Please design the piece that passes a bolt's force to a plastic roof that rocks under it. The bolt has an 8 mm shank and bears through a round steel shoulder of 12 mm diameter, with 5.6 kN.

Under the washer is a ridge of 20 mm radius, 25 mm long, with its crest on the bolt axis. A slot crosses the ridge at the bolt: 8.7 mm wide along the crest, 17.6 mm long across it. The roof tilts up to 14° each way about the crest's direction while the bolt stays upright. The piece must span the slot without bending for good. It hangs outdoors in the rain for years. Yearly need: 200,000.

The slot leaves support only along the crest, on both sides of the bolt. If the shoulder pressed evenly, each half would push with 2.8 kN about 3.3 mm from the crest, a moment of 9.2 N m. The section there is 21.5 − 8.4 = 13.1 mm wide. At 2.0 mm thick it sees at most about 1,050 MPa, which calls for hardened C45. At 1.6 mm it would see about 1,640 MPa.

The outside diameter of 21.5 mm gives 6.4 mm of bearing on the crest each side of the slot, and covers the slot's length when centred. The bore of 8.4 mm clears the shank.

It stays a plain flat ring because the ridge provides the rocking. A compound die pierces and blanks it in one stroke; it is then tumbled, hardened and zinc-flake coated against rain.

CAD program (OpenSCAD, mm):

```openscad
// Washer.

$fn = 96;

washer_d = 21.5;
washer_bore = 8.4;
washer_t = 2.0;

module washer() {
    linear_extrude(washer_t)
        difference() {
            circle(d = washer_d);
            circle(d = washer_bore);
        }
}

washer();
```
